If control of a robot's vertical axis fails, this part must stop the turning upper body, which then carries 2,280 J, from either direction and without putting more than about 80 kN on it. It stands in a pocket of the cast base, 29 mm wide radially, 120 long and at least 15 deep, with relieved corners and two M12 threads 92 apart; the body's lug passes over the pocket's centre with its lower edge 78 mm above the pocket floor, and at the stopping angle its flat flank is turned 18.5 degrees from the pocket's radial centre plane and stands 43.3 mm from the pocket's centre, measured square to the flank. Bought buffers, 30 mm across and 20 high on M8 studs 8 long, soften the blow and take 150 J each; 300 stops a year, renewable on site.

A buffer leaves 2,130 J, so the post itself must absorb energy by bending. That calls for a ductile steel: S355, milled from flat bar.

The post is 34 mm wide and 28 thick. Its plastic modulus is 28 × 34² / 4 = 8,090 mm³, and at a flow stress near 445 MPa it bends at 3,600 N m. It then takes the energy in 2,130 / 3,600 = 0.59 rad, or 34 degrees. The lug bears 50 mm above the foot, so the force starts at 72 kN and rises toward 80 as the post leans. Radii of 8.5 mm ease its root.

The head is a wedge with flanks slanted by 18.5 degrees, so buffer and lug meet squarely on both sides. Its narrow side must face the axis: the foot enters the pocket either way round, and turned about, the flanks would stand 37 degrees off the lug. Half its width at the middle is 24 mm, which leaves 0.5 mm before the buffer at the stopping angle.

The foot is 119.9 mm long and fits the pocket closely. The pocket's ends take the shear, and the two M12 screws hold the foot down against the tilt. The lug's 80 kN acts 78 mm above the pocket floor and the pocket's end bears at about 8, so the tilt is 80 × 0.070 = 5.6 kN m. The screw on the struck side stands 106 mm from the foot's far end and takes 5.6 / 0.106 = 53 kN. That is 65% of the proof load of a 12.9 screw, 82 kN, but more than the 49 kN of an 8.8 screw: both screws must be 12.9.

The part in build123d (millimetres):

```python
"""Stop block. z = 0 is the pocket's floor, and +x points to the axis on which the body turns."""

import math
from typing import NamedTuple
from build123d import *

STOCK = 3  # machining stock on the castings
CUT = Mode.SUBTRACT
PZ = Vector(0, 0, 1)
METRIC = {3: (0.5, 5.5, 2.5, 3.4, 6.5), 4: (0.7, 7, 3, 4.5, 8), 5: (0.8, 8.5, 4, 5.5, 10), 6: (1, 10, 5, 6.6, 11),
          8: (1.25, 13, 6, 9, 15), 10: (1.5, 16, 8, 11, 18), 12: (1.75, 18, 10, 13.5, 20), 16: (2, 24, 14, 17.5, 26)}
DRILL_POINT = 118


class Holes(NamedTuple):
    """Like holes from their mouths along way. kind: tap, clear (for that screw), ream or drill."""
    name: str
    spots: list
    way: Vector
    kind: str
    size: float
    depth: float
    through: bool = False
    sink: float = 0  # depth of a counterbore
    fine: float = 0  # pitch of a fine thread
    passage: float = 0  # depth to which the tap drill goes on

    @property
    def counterbore(self):
        """For a screw's head, or for a dowel's collar."""
        return self.size + DOWEL_SINK[0] if self.kind == "ream" else METRIC[self.size][4]

    @property
    def pitch(self):
        return self.fine or METRIC[self.size][0]

    @property
    def drill(self):
        if self.kind == "tap":
            return round((self.size - self.pitch + 0.01) * 20) / 20 if self.size < 13 else self.size - self.pitch
        return METRIC[self.size][3] if self.kind == "clear" else self.size - 0.2 * (self.kind == "ream")

    @property
    def drilled(self):
        """Depth of the drill's full diameter."""
        if self.through or self.kind in ("clear", "drill"):
            return self.depth
        return self.passage or self.depth + (3 * self.pitch if self.kind == "tap" else 2)


class Stop(NamedTuple):
    """A stop block about z: a post on a foot, which is let into a pocket. It is struck along y, and has a buffer on each flank of its head."""
    thick: float
    foot: tuple  # long, high
    screws: tuple  # thread, y
    post: list  # half of its outline, from the foot up: y, z, radius
    head: tuple  # y of its flanks, z at which they begin, and their slant
    buffer_z: float


DOWEL_SINK = (2.5, 1.5)
BUFFER_STUD = 8
LIMITS, OVERRUN = {"J1": (-160, 160), "J2": (-60, 105), "J3": (-75, 115)}, 1.5
STOP_SLANT = 180 - LIMITS["J1"][1] - OVERRUN
STOP1 = Stop(28, (120, 28), (12, 46), [(17, 28, 8.5), (17, 66, 8.5), (29, 78), (29, 114)], (24, 64, STOP_SLANT), 96)


def sin(angle):
    return math.sin(math.radians(angle))


def cos(angle):
    return math.cos(math.radians(angle))


def tan(angle):
    return math.tan(math.radians(angle))


def outline(corners, plane=Plane.XY):
    """A face through corners (x, y), or (x, y, radius)."""
    face = Face(Wire.make_polygon([c[:2] for c in corners]))
    for x, y, radius in (c for c in corners if len(c) > 2):
        face = face.fillet_2d(radius, [face.vertices().sort_by_distance((x, y, 0))[0]])
    return plane * face


def drill(*patterns):
    for h in patterns:
        r, core, top = h.size / 2 if h.kind in ("tap", "ream") else h.drill / 2, h.drill / 2, -STOCK * bool(h.passage)
        profile = [(0, top), (r, top)]
        if h.sink:
            profile = [(0, 0), (h.counterbore / 2, 0), (h.counterbore / 2, h.sink), (r, h.sink)]
        profile += [(r, h.depth)] + ([(core, h.depth), (core, h.drilled)] if h.drilled > h.depth else [])
        profile += [(0, h.drilled + (0 if h.through else core / tan(DRILL_POINT / 2)))]
        cutter = Solid.revolve(outline(profile, Plane.XZ), 360, Axis.Z)
        add([Plane(p, z_dir=h.way) * cutter for p in h.spots], mode=CUT)


def buffer_tap(at, way):
    return Holes("buffer", [Vector(at)], Vector(way), "tap", 8, BUFFER_STUD + 2)


def stop_screws(stop):
    m, y = stop.screws
    return Holes("screws", [Vector(0, side * y, stop.foot[1]) for side in (-1, 1)], -PZ, "clear", m, stop.foot[1], True)


def buffer_taps(stop):
    y, _, slant = stop.head
    return [buffer_tap((0, side * y, stop.buffer_z), (-sin(slant), -side * cos(slant), 0)) for side in (-1, 1)]


def stop_outline(stop, x):
    foot = (stop.foot[0] - 0.1) / 2
    half = [(foot - 1, 0), (foot, 1), (foot, stop.foot[1]), *stop.post]
    return outline(half + [(-y, *rest) for y, *rest in half[::-1]], Plane.YZ.offset(x))


def stop_head(stop):
    """The head seen from above, drawn on past both sides."""
    y, z, slant = stop.head
    x = stop.thick / 2 + 2
    return outline([(a * x, b * (y - a * x * tan(slant))) for a, b in ((-1, -1), (1, -1), (1, 1), (-1, 1))], Plane.XY.offset(z))


stop = STOP1

with BuildPart() as post:
    extrude(stop_outline(stop, 0), stop.thick / 2, both=True)
    with BuildSketch(Plane.XY.offset(stop.head[1])):
        Rectangle(stop.foot[0], stop.foot[0])
        add(Pos(0, 0, -stop.head[1]) * stop_head(stop), mode=CUT)
    extrude(amount=stop.post[-1][1], mode=CUT)
    drill(stop_screws(stop), *buffer_taps(stop))

result = post.part
```
